Here is the smallest gear in our toy quadcopter, pressed on the motor's shaft. The motor hangs shaft down; distances are downward from its face, in mm.

The plain steel shaft is 1.0 across and 3.5 long. The mating acetal gear has 58 teeth, module 0.3, 20°, profile shift −0.3, at 10.5 centres, with its teeth thinned by 0.07; total backlash is 0.1. Its teeth lie between 1.6 and 3.0, and the rotor's end play can lift them by 0.35 or lower them by 0.05.

There is a floor at 4.4 and a curved wall 2.6 from the axis. The pinion turns at 36,000 rpm and carries 1.4 mN m when the rotor is blocked. It must not creep along the shaft or need a gauge when pressed on. Quantity: 400,000 a year.

The centre distance leaves 12 teeth for this gear. At 20° a standard gear with so few teeth is undercut, and a shift of +0.3 avoids that. Tooth tips come to 4.4 mm diameter, inside the wall.

It is moulded in PA6, because unlike plastics wear each other less than acetal on acetal. The teeth are 3.3 mm long, from 0.7 to 4.0 mm below the motor, so the mating gear stays fully in mesh at both ends of its play.

The bore is square, 0.91 mm across its flats, on the 1.0 mm shaft. The four flats are crushed and grip, and the corners take the displaced plastic, so the hub isn't stretched all round. About 0.8 mm of wall remains between a corner and the tooth roots.

The bore is blind, with a 0.5 mm floor. The press stops when the shaft's tip reaches it.

The model, in build123d:

```python
"""Pinion, about the motor's axis: z points up, and the motor's face lies at z = MOTOR_Z."""

import math
from build123d import *

MODULE = 0.3
PINION_TEETH = 12
PINION_SHIFT = 0.3
DEDENDUM = 1.4
PINION_BACKLASH = 0.03
MOTOR_Z = 19.1
MOTOR_SHAFT_D = 1.0
MOTOR_SHAFT_L = 3.5
PINION_Z, PINION_W = 15.1, 3.3
CRUSH = 0.09
PINION_FLATS = 4


def tan(degrees):
    return math.tan(math.radians(degrees))


def polar(r, degrees):
    return Vector(r * math.cos(math.radians(degrees)), r * math.sin(math.radians(degrees)))


def level(points, z):
    return Wire.make_polygon([(x, y, z) for x, y, *_ in map(tuple, points)])


def prism(points, z0=0, z1=45):
    return Solid.extrude(Face(level(points, z0)), (0, 0, z1 - z0))


def turned(*points):
    """A solid about z from its profile (r, z)."""
    return Solid.revolve(Face(Wire.make_polygon([(r, 0, z) for r, z in points])), 360, Axis.Z)


def crush_seat(z0, z1, d, flats, crush):
    """A seat for a round part of d, pressed in from z0: its flats are crushed, and their corners take what is displaced."""
    corner, lead = (d - crush) / 2 / math.cos(math.pi / flats), math.copysign(0.3, z1 - z0)
    mouth = turned((0, z0), (d / 2 + 0.25, z0), (d / 2 - 0.1, z0 + lead), (0, z0 + lead))
    return mouth.fuse(prism([polar(corner, 360 * (k + 0.5) / flats) for k in range(flats)], z0, z1))


def gear_outline(teeth, shift, backlash):
    """Involute teeth at 20 degrees; the first tooth points along +x."""
    pitch = MODULE * teeth / 2
    base, tip, root = pitch * math.cos(math.radians(20)), pitch + MODULE * (1 + shift), pitch - MODULE * (DEDENDUM - shift)
    involute = lambda r: math.tan(a := math.acos(min(base / r, 1))) - a
    thickness = MODULE * (math.pi / 2 + 2 * shift * tan(20)) - backlash
    half = lambda r: math.degrees(thickness / (2 * pitch) + involute(pitch) - involute(r))
    low, edges = max(base, root), []
    radii = [low + (tip - low) * t for t in (0, 0.2, 0.55, 1)]
    for k in range(teeth):
        mid = 360 * k / teeth
        rising, falling = [polar(r, mid - half(r)) for r in radii], [polar(r, mid + half(r)) for r in radii[::-1]]
        gap = [falling[-1], polar(root, mid + 180 / teeth), polar(low, mid + 360 / teeth - half(low))]
        edges += [Edge.make_spline(rising), Edge.make_line(rising[-1], falling[0]), Edge.make_spline(falling), Edge.make_three_point_arc(*gap)]
    return Face(Wire(edges))


with BuildPart() as pinion:
    with BuildSketch(Plane.XY.offset(PINION_Z)):
        add(gear_outline(PINION_TEETH, PINION_SHIFT, PINION_BACKLASH), rotation=180 / PINION_TEETH)
    extrude(amount=PINION_W)
    add(crush_seat(PINION_Z + PINION_W, MOTOR_Z - MOTOR_SHAFT_L, MOTOR_SHAFT_D, PINION_FLATS, CRUSH), mode=Mode.SUBTRACT)

result = pinion.part
```
